- Foot and valve block of a 10 t hydraulic bottle jack, on firm ground. Datum: ground under the cylinder axis; x right, y back, z up, in mm.
- Cylinder: M56 × 1.5, on a copper washer 45 × 52 × 2 at z 18.
- Oil shell: stands on a nylon gasket, 82.6 outside, at z 35.
- Pump barrel: axis x 62, M18 × 1.5, washer 16 outside at z 27.
- Link pin: 8 diameter, along x, through x 62, y 23.5, z 27.5. The links are 11.8 apart and pull up with 6.3 kN.
- Valves: 5 mm balls for inlet, outlet and release; release screw M10 × 1.25, reached from the front; relief valve with M8 × 1 seat and M10 × 1 adjuster; filter in a 5 mm suction port.
- Load 98.1 kN; oil at 59 MPa, relief at 65.
- Plan within 150 × 150.
- Rain and dirt; 50,000 a year.

One piece has to be foot, pressure block and pump bracket, so I cast it in ductile iron and machine only seats, threads and passages. The body's sides have 3° of draft. The underside is about 13,300 mm², which puts 7.4 MPa on the ground.

All passages are straight drillings. Two 4.3 mm galleries run in from the pump side, suction at z 14 and delivery at z 6, each with an M6 × 0.75 thread for a plug. Short vertical holes join them to the ports. The relief pocket meets the delivery gallery before the outlet ball, so a relief spill does not drop the load.

Each valve ball's seat is a reamed 3.2 mm port, coined 0.03 mm deep. The release bore rises outward at 20°, so the user reaches it from above the ground.

The link lug tapers from 11 mm at the ground to 9.9 mm at the pin: 0.9 mm clear of each link there, and 6,300 / (9.9 × 8) = 80 MPa under the pin. The gasket's seat is 83.6 mm across, which leaves the nylon 1 mm to swell.

The model, in FreeCAD:

```python
"""Base."""

import FreeCAD as App
import Part
from FreeCAD import Vector
from math import cos, radians, sin, sqrt, tan

FOOT = [(-41, -62), (41, -62), (61, -10), (61, 33), (41, 62), (-41, 62), (-54, 15), (-54, -7)]
FOOT_T, FOOT_CORNER, BASE_H, BODY_R, DRAFT = 7, 4, 41, 47.5, 3
PUMP_X, PUMP_BOSS_R, PAD_X, PAD_Z, PAD_R = 62, 15, 78.5, 11, 10
LUG_Y, LUG_Z, LUG_R, LUG_T = 23.5, 27.5, 10, 11
RELEASE_AT, RELEASE_TILT, RELEASE_MOUTH_D, VALVE_BOSS_R = Vector(14, -53.5, 22.5), 20, 13.5, 11
LEFT_BOSS_AT, LEFT_BOSS_R = Vector(-55.5, 4, 9), 14
SHELL_SEAT_D, SHELL_SEAT_Z, FLOOR_Z, PUMP_FLOOR_Z = 83.6, 35, 18, 27
WASHER_SEAT_D, WASHER_SEAT_H = 52.3, 1  # centres the cylinder's washer
SUCTION_Y, SUCTION_Z, DELIVERY_Y, DELIVERY_Z, GALLERY_D = -2.8, 14, 2.5, 6, 4.3
PLUG_D = 6
PLUG_PITCH = 0.75
PLUG_DEPTH = 12
PORT_D, RETURN_R, PUMP_PORT_Y, OUTLET_X, DRAIN_Y, DRILL_POINT = 3, 32.5, 4, 19.5, -15, 118
BALL_D, BALL_POCKET, CHECK_DEPTH = 5, 6, 7.5
SEAT_D, COIN = 3.2, 0.03  # each ball's port is reamed, and the ball is struck so deep into its edge
FILTER_X, FILTER_PORT = 34, 5
RETAINER_D, FILTER_D, SINK = 6.6, 8, 0.2  # recesses, overlapped by the copper washers and the lower gasket
RELEASE_DEPTH, SEAL_BORE, SEAL_DEPTH, RELEASE_TAP = 32, 10.4, 14.5, 11
RELEASE_D, RELEASE_PITCH = 10, 1.25  # M10 x 1.25
OVERLOAD_X, OVERLOAD_Z, OVERLOAD_TILT, OVERLOAD_L, OVERLOAD_PORT = 25, 7, 10, 54, 4  # from the rear boss to the delivery gallery
OVERLOAD_D, OVERLOAD_DEPTH, OVERLOAD_TAP, INSERT_D, INSERT_DEPTH = 10, 37, 24, 8, 12.5  # M10 x 1, and M8 x 1 for the seat
CYLINDER_THREAD = 56
FINE_PITCH = 1.5
RELIEF_D = 56.5
RELIEF_W = 3
BARREL_THREAD = 18
PIN_HOLE = 8.2
RETAINER_H = 2
FILTER_FLANGE = 1
CONE = 1 / tan(radians(DRILL_POINT / 2))  # height of a drill's point for each mm of radius
RELIEF_Z = FLOOR_Z + WASHER_SEAT_H
PUMP_TAP_Z = PUMP_FLOOR_Z + 1.6 * FINE_PITCH


def seated(pocket, depth, port=SEAT_D):
    """How deep the centre of a ball lies when it sits on the port at the end of its drilled pocket."""
    return depth + (pocket - port) / 2 * CONE - sqrt(BALL_D ** 2 - port ** 2) / 2 + COIN


CHECK_SEATED, RELEASE_SEATED = seated(BALL_POCKET, CHECK_DEPTH), seated(BALL_POCKET, RELEASE_DEPTH)
DOWN, LEFT, RIGHT, BACK = Vector(0, 0, -1), Vector(-1, 0, 0), Vector(1, 0, 0), Vector(0, 1, 0)
INWARD = Vector(0, cos(radians(RELEASE_TILT)), -sin(radians(RELEASE_TILT)))
FORWARD = Vector(0, -cos(radians(OVERLOAD_TILT)), -sin(radians(OVERLOAD_TILT)))
INLET = Vector(PUMP_X, SUCTION_Y, PUMP_FLOOR_Z)
OUTLET = Vector(OUTLET_X, DELIVERY_Y, FLOOR_Z)
FILTER_AT = Vector(FILTER_X, SUCTION_Y, SHELL_SEAT_Z)
SUCTION, DELIVERY = Vector(PAD_X, SUCTION_Y, SUCTION_Z), Vector(PAD_X, DELIVERY_Y, DELIVERY_Z)
OVERLOAD_AT = Vector(OVERLOAD_X, DELIVERY_Y, OVERLOAD_Z) - FORWARD * OVERLOAD_L
RETURN_Y, SPILL_Y = -sqrt(RETURN_R ** 2 - RELEASE_AT.x ** 2), sqrt(RETURN_R ** 2 - OVERLOAD_X ** 2)
DRAIN_AT, RETURN_AT = (RELEASE_AT + INWARD * ((y - RELEASE_AT.y) / INWARD.y) for y in (DRAIN_Y, RETURN_Y))
BALLS = {"inlet": INLET + DOWN * CHECK_SEATED, "outlet": OUTLET + DOWN * CHECK_SEATED,
         "release": RELEASE_AT + INWARD * RELEASE_SEATED}
DRILLINGS = {
    "suction plug": (SUCTION, LEFT, PLUG_D - PLUG_PITCH, PLUG_DEPTH, (PLUG_D, PLUG_PITCH, PLUG_DEPTH - 1.5)),
    "suction gallery": (SUCTION, LEFT, GALLERY_D, PAD_X - FILTER_X + 1, None),
    "delivery plug": (DELIVERY, LEFT, PLUG_D - PLUG_PITCH, PLUG_DEPTH, (PLUG_D, PLUG_PITCH, PLUG_DEPTH - 1.5)),
    "delivery gallery": (DELIVERY, LEFT, GALLERY_D, PAD_X - OUTLET_X + 1, None),
    "filter recess": (FILTER_AT, DOWN, FILTER_D, SINK + FILTER_FLANGE, None),
    "suction port": (FILTER_AT, DOWN, FILTER_PORT, SHELL_SEAT_Z - SUCTION_Z - 0.5, None),
    "inlet recess": (INLET, DOWN, RETAINER_D, SINK + RETAINER_H, None),
    "inlet pocket": (INLET, DOWN, BALL_POCKET, CHECK_DEPTH, None),
    "inlet seat": (INLET, DOWN, SEAT_D, PUMP_FLOOR_Z - SUCTION_Z, None),
    "pump outlet": (Vector(PUMP_X, PUMP_PORT_Y, PUMP_FLOOR_Z), DOWN, PORT_D, PUMP_FLOOR_Z - DELIVERY_Z, None),
    "outlet recess": (OUTLET, DOWN, RETAINER_D, SINK + RETAINER_H, None),
    "outlet pocket": (OUTLET, DOWN, BALL_POCKET, CHECK_DEPTH, None),
    "outlet seat": (OUTLET, DOWN, SEAT_D, FLOOR_Z - DELIVERY_Z, None),
    "release mouth": (RELEASE_AT, INWARD, RELEASE_MOUTH_D, 1.5, None),
    "release seal": (RELEASE_AT, INWARD, SEAL_BORE, SEAL_DEPTH, None),
    "release chamber": (RELEASE_AT + INWARD * SEAL_DEPTH, INWARD, RELEASE_D - RELEASE_PITCH, RELEASE_TAP + 2, (RELEASE_D, RELEASE_PITCH, RELEASE_TAP)),
    "release pocket": (RELEASE_AT, INWARD, BALL_POCKET, RELEASE_DEPTH, None),
    "release seat": (RELEASE_AT, INWARD, SEAT_D, (DRAIN_AT - RELEASE_AT).Length + 0.8, None),
    "cylinder drain": (Vector(RELEASE_AT.x, DRAIN_Y, FLOOR_Z), DOWN, PORT_D, FLOOR_Z - DRAIN_AT.z, None),
    "release return": (Vector(RELEASE_AT.x, RETURN_Y, SHELL_SEAT_Z), DOWN, PORT_D, SHELL_SEAT_Z - RETURN_AT.z, None),
    "overload pocket": (OVERLOAD_AT, FORWARD, OVERLOAD_D - 1, OVERLOAD_DEPTH, (OVERLOAD_D, 1, OVERLOAD_TAP)),
    "overload thread": (OVERLOAD_AT + FORWARD * OVERLOAD_DEPTH, FORWARD, INSERT_D - 1, INSERT_DEPTH, (INSERT_D, 1, INSERT_DEPTH - 1.5)),
    "overload port": (OVERLOAD_AT, FORWARD, OVERLOAD_PORT, OVERLOAD_L, None),
    "overload return": (Vector(OVERLOAD_X, SPILL_Y, SHELL_SEAT_Z), DOWN, PORT_D, SHELL_SEAT_Z - OVERLOAD_Z - OVERLOAD_D / 2, None),
    "link pin": (Vector(PUMP_X + LUG_T / 2, LUG_Y, LUG_Z), LEFT, PIN_HOLE, LUG_T + 1, None),
}


def turned(*outline):
    """A solid of revolution about z through the points (diameter, z)."""
    points = [Vector(d / 2, 0, z) for d, z in outline]
    return Part.Face(Part.makePolygon(points + points[:1])).revolve(Vector(0, 0, 0), Vector(0, 0, 1), 360)


def drilled(d, depth):
    """A hole along z that ends in the drill's point."""
    return turned((0, -0.5), (d, -0.5), (d, depth), (0, depth + d / 2 * CONE))


def valve_boss(at, across, outward, radius):
    """A round-topped boss with drafted sides that reaches from its face into the body and down to the floor."""
    x, y = radius * cos(radians(DRAFT)), radius * sin(radians(DRAFT))
    foot = x + BASE_H * tan(radians(DRAFT))
    sides = Part.makePolygon([Vector(x, y, 0), Vector(foot, y - BASE_H, 0), Vector(-foot, y - BASE_H, 0), Vector(-x, y, 0)])
    crown = Part.Arc(Vector(-x, y, 0), Vector(0, radius, 0), Vector(x, y, 0)).toShape()
    boss = Part.Face(Part.Wire([*sides.Edges, crown])).extrude(Vector(0, 0, -34))
    rim = [e for e in boss.Edges if e.CenterOfMass.z > -0.01 and e.CenterOfMass.y > y - BASE_H + 1]
    boss = boss.makeFillet(2, rim)
    boss.Placement = App.Placement(at, App.Rotation(across, outward.cross(across), outward, "ZXY"))
    return boss.common(Part.makeBox(400, 400, 200, Vector(-200, -200, 0)))


def blended(body, part, radius, above):
    """The body with the part added, and the seam between them filleted where it lies above a height."""
    outlines = Part.makeCompound(body.Edges + part.Edges)

    def on_seam(edge):
        middle = edge.discretize(3)[1]
        return middle.z > above and Part.Vertex(middle).distToShape(outlines)[0] > 1e-3

    joined = body.fuse(part).removeSplitter()
    return joined.makeFillet(radius, [e for e in joined.Edges if on_seam(e)])


def foot_outline(z):
    """The outline of the foot at a height, with rounded corners."""
    radius = FOOT_CORNER - z * tan(radians(DRAFT))
    points = [Vector(x, y, z) for x, y in FOOT]
    arcs = []
    for before, corner, after in zip(points[-1:] + points[:-1], points, points[1:] + points[:1]):
        n1 = (corner - before).cross(Vector(0, 0, 1)).normalize()
        n2 = (after - corner).cross(Vector(0, 0, 1)).normalize()
        centre = corner - (n1 + n2) * (FOOT_CORNER / (1 + n1.dot(n2)))
        arcs.append([centre + n * radius for n in (n1, (n1 + n2).normalize(), n2)])
    edges = []
    for arc, following in zip(arcs, arcs[1:] + arcs[:1]):
        edges += [Part.Arc(*arc).toShape(), Part.LineSegment(arc[2], following[0]).toShape()]
    return Part.Wire(edges)


def body_outline(z):
    """The outline of the round body and the pump's boss at a height."""
    inset = z * tan(radians(DRAFT))
    body_r, boss_r = BODY_R - inset, PUMP_BOSS_R - inset

    # the round body and the pump's boss, with a 4 mm fillet in each corner between them
    neck_y = PUMP_BOSS_R + 4
    neck_x = sqrt((BODY_R + 4) ** 2 - neck_y ** 2)
    neck = Vector(neck_x, neck_y, 0)
    touch = neck * (body_r / (BODY_R + 4))
    middle = neck - (neck * (1 / (BODY_R + 4)) + Vector(0, 1, 0)).normalize() * (4 + inset)
    rear = [Vector(neck_x, boss_r, z), Vector(middle.x, middle.y, z), Vector(touch.x, touch.y, z)]
    front = [Vector(p.x, -p.y, z) for p in reversed(rear)]
    boss_front, boss_rear = Vector(PUMP_X, -boss_r, z), Vector(PUMP_X, boss_r, z)
    curves = [
        Part.LineSegment(front[2], boss_front),
        Part.Arc(boss_front, Vector(PUMP_X + boss_r, 0, z), boss_rear),
        Part.LineSegment(boss_rear, rear[0]),
        Part.Arc(*rear),
        Part.Arc(rear[2], Vector(-body_r, 0, z), front[0]),
        Part.Arc(*front),
    ]
    return Part.Wire([c.toShape() for c in curves])


def drafted(outline, height):
    """A solid with drafted sides that stands on the floor, its top edge rounded."""
    solid = Part.makeLoft([outline(0), outline(height)], True, True)
    return solid.makeFillet(1, [e for e in solid.Edges if e.CenterOfMass.z > height - 0.01])


def base_casting():
    foot = drafted(foot_outline, FOOT_T)

    rear, top, lean = LUG_Y + LUG_R, LUG_Z + LUG_R, (LUG_Z + LUG_R) * tan(radians(1.1))
    side = [Vector(PUMP_X - LUG_T, y, z) for y, z in ((0, 0), (rear + lean, 0), (rear, top), (0, top), (0, 0))]
    lug = Part.Face(Part.makePolygon(side)).extrude(Vector(2 * LUG_T, 0, 0))
    lug = lug.makeFillet(LUG_R, [max(lug.Edges, key=lambda e: e.CenterOfMass.y + e.CenterOfMass.z)])
    end = [Vector(PUMP_X + x, 0, z) for x, z in ((-LUG_T / 2, 0), (LUG_T / 2, 0), (LUG_T / 2 - lean, top),
                                                 (-LUG_T / 2 + lean, top), (-LUG_T / 2, 0))]
    lug = lug.common(Part.Face(Part.makePolygon(end)).extrude(Vector(0, rear + lean, 0)))

    base = drafted(body_outline, BASE_H)
    tilt = radians(1.5)
    for at, across, outward, radius in ((RELEASE_AT, RIGHT, INWARD * -1, VALVE_BOSS_R), (OVERLOAD_AT, LEFT, FORWARD * -1, VALVE_BOSS_R),
                                        (LEFT_BOSS_AT, Vector(0, -1, 0), Vector(-cos(tilt), 0, sin(tilt)), LEFT_BOSS_R)):
        base = blended(base, valve_boss(at, across, outward, radius), 2.5, 1)
    base = blended(base, foot, 2, 1)
    base = blended(base, lug, 2, FOOT_T + 3)
    pad = valve_boss(Vector(PAD_X, 0, PAD_Z), BACK, Vector(cos(tilt), 0, sin(tilt)), PAD_R)
    return base.fuse(pad).removeSplitter()


base = (
    base_casting()
    .cut(turned((0, FLOOR_Z), (WASHER_SEAT_D, FLOOR_Z), (WASHER_SEAT_D, RELIEF_Z), (RELIEF_D, RELIEF_Z), (RELIEF_D, RELIEF_Z + RELIEF_W),
                (CYLINDER_THREAD, RELIEF_Z + RELIEF_W), (CYLINDER_THREAD, SHELL_SEAT_Z), (SHELL_SEAT_D, SHELL_SEAT_Z), (SHELL_SEAT_D, BASE_H), (0, BASE_H)))
    .cut(Part.makeCylinder((BARREL_THREAD - FINE_PITCH) / 2, BASE_H, Vector(PUMP_X, 0, PUMP_FLOOR_Z)))
    .cut(Part.makeCylinder(BARREL_THREAD / 2, BASE_H, Vector(PUMP_X, 0, PUMP_TAP_Z)))
)
for mouth, way, d, depth, thread in DRILLINGS.values():
    place = App.Placement(mouth, App.Rotation(Vector(0, 0, 1), way))
    hole = drilled(d, depth)
    hole.Placement = place
    base = base.cut(hole)
    if thread:
        tapped = turned((0, -0.5), (thread[0], -0.5), (thread[0], thread[2]), (0, thread[2]))
        tapped.Placement = place
        base = base.cut(tapped)
for name, centre in BALLS.items():
    base = base.cut(Part.makeSphere(BALL_D / 2, centre, DRILLINGS[name + " seat"][1]))

result = base.removeSplitter()
Part.show(result)
```
